Grippers of many makes have to bolt onto a 500 kg robot. This part joins them to the output of its last gear unit.

- Tool side: ISO 9409-1-125-6-M10, which means a 125 mm bolt circle, M10 threads, an 80 mm H7 centring bore and a 10 mm dowel hole.
- Gear unit: flat face with a 60 mm recess, 5 mm deep, twelve M10 threads on a 102 mm circle, and a 10 mm dowel 22 mm from the centre, standing in the recess.
- The tool face lies 19 mm from the gear unit's face.
- The load is 500 kg, centred 300 mm beyond the tool face, in any attitude; the gear unit gives up to 2,000 N m of twist.
- Grippers are changed often, in dusty and damp halls.
- Sixty a year are needed.

Two bolt circles, 102 and 125 mm, must share one disc 19 mm thick. I set the twelve gear-unit screws halfway between the tool holes, 15° apart. Their 17.5 mm counterbores then keep about 5 mm of metal to the tool threads, and at 11 mm deep they hold the 10 mm heads just below the tool face.

With the load level, the joint sees 4.905 x 0.319 = 1.56 kN m. The most heavily loaded screw gains 4 x 1,560 / (12 x 0.102) = 5.1 kN, far below the preload of an M10 of class 12.9.

The standard asks for six threads. I tap eleven of the twelve places on the circle; the twelfth takes the dowel. More screws give a heavy gripper more grip against twist. All eleven threads run right through the disc to the gear unit's face. A screw that reaches in more than 19 mm jams against that face and feels tight while the gripper is still loose. A blind thread would jam it just the same, so "M10, 18 mm deep at most" is engraved on the rim, in letters 5 mm high and 0.5 mm deep that can still be read under paint.

C45 holds threads well under frequent changes. It rusts in damp halls, though, so I have the outside painted. The middle 130 mm of the rear face, its spigot and the seats under the screw heads are masked, since paint that is clamped there creeps and lets the screws go slack. The gear unit's face is 128 mm across, so the ring outside it touches nothing and is painted too. The tool face, the 160 mm step around it, the bore, dowel hole and threads must stay bare; all but the face need a film of grease at every change. The face carries the twist by friction, so it is greased only while no gripper is on, and cleaned of all grease before one is bolted to it. The disc is turned, 166 mm across, so that the 80 mm bore and the 60 mm rear spigot share an axis. The rear dowel enters a short slot pointing at the centre, so it sets the angle without fighting the spigot.

The part in CadQuery (millimetres):

```python
"""Tool flange. z points to the tool and starts at the wrist's centre: the gear unit's face lies at z = 221, the tool face at z = 240."""

import math
import cadquery as cq

HAND = 240  # wrist centre to tool flange
PLAY = 0.06  # pilots and pins that are pushed in, off the shaft
JIG_POINT = 118  # drills of the jig; those of the mill have 140 degrees
MILL_POINT = 140
EDGE = 0.5  # chamfer of the outside corners

DOWEL_D, DOWEL_LENGTH = 10, 24  # one clocks each link on its reducer
GUIDE_PLAY, GUIDE_RUN = 0.04, 1  # a dowel's slot: its play across, and its room to each end
MARK_D = 3
J6_OUTPUT = -221
FLANGE_D, FLANGE_RIM, FLANGE_CIRCLE, FLANGE_PILOT = 166, 160, 125, 80  # ISO 9409-1-125-6-M10, with five more threads between its six
FLANGE_DOWEL = (22, 0)


def drill(d, depth, point):
    """A blind hole's profile (r, depth), with the cone that the drill leaves."""
    r = d / 2
    return [(0, 0), (r, 0), (r, depth), (0, depth + r / math.tan(math.radians(point / 2)))]


# Steel C45, painted outside; tool face, 160 step, bore, holes, screw seats, spigot and the middle 130 of the rear face stay bare
FLANGE_BACK = -J6_OUTPUT
spigot_r = (60 - PLAY) / 2
flange_r = FLANGE_D / 2
rim_r = (FLANGE_RIM - 0.03) / 2
pilot_r = FLANGE_PILOT / 2

piece = (
    cq.Workplane("XZ")
    .polyline(
        [
            (0, FLANGE_BACK - 4),
            (spigot_r - EDGE, FLANGE_BACK - 4),
            (spigot_r, FLANGE_BACK - 4 + EDGE),
            (spigot_r, FLANGE_BACK),
            (flange_r - EDGE, FLANGE_BACK),
            (flange_r, FLANGE_BACK + EDGE),
            (flange_r, HAND - 5 - EDGE),
            (flange_r - EDGE, HAND - 5),
            (rim_r, HAND - 5),
            (rim_r, HAND - EDGE),
            (rim_r - EDGE, HAND),
            (pilot_r + EDGE, HAND),
            (pilot_r, HAND - EDGE),
            (pilot_r, HAND - 8),
            (0, HAND - 8),
        ]
    )
    .close()
    .revolve(360, (0, 0, 0), (0, 1, 0))
)

# Twelve M10 screws to the gear unit, heads sunk
piece = piece.faces(">Z").workplane(origin=(0, 0, HAND)).polarArray(102 / 2, 15, 360, 12).cboreHole(11, 17.5, 11)

# Dowel hole in the tool face
tool_pin = (
    cq.Workplane("XZ")
    .polyline([(r, -depth) for r, depth in drill(DOWEL_D, 12, MILL_POINT)])
    .close()
    .revolve(360, (0, 0, 0), (0, 1, 0))
    .translate((FLANGE_CIRCLE / 2, 0, HAND))
)
piece = piece.cut(tool_pin)

# The slot for a dowel that only clocks the piece. It points at the pilot that centres it, so that their distance is free.
guide_width = DOWEL_D + GUIDE_PLAY
guide = (
    cq.Workplane("XY", origin=(0, 0, FLANGE_BACK - 5))
    .center(*FLANGE_DOWEL)
    .slot2D(guide_width + 2 * GUIDE_RUN, guide_width)
    .extrude(DOWEL_LENGTH / 2 + 1)
)
piece = piece.cut(guide)

# Engraved on the rim, clear of its mark, 5 high and 0.5 deep: "M10, 18 mm deep at most"
# eleven M10 hold 3900 N m by friction
piece = piece.faces(">Z").workplane(origin=(0, 0, HAND)).polarArray(FLANGE_CIRCLE / 2, 30, 300, 11).hole(10)

mark = (
    cq.Workplane("XY")
    .polyline(drill(MARK_D, 2, JIG_POINT))
    .close()
    .revolve(360, (0, 0, 0), (0, 1, 0))
    .translate((0, -FLANGE_D / 2, FLANGE_BACK + 7))
)

result = piece.cut(mark)
```
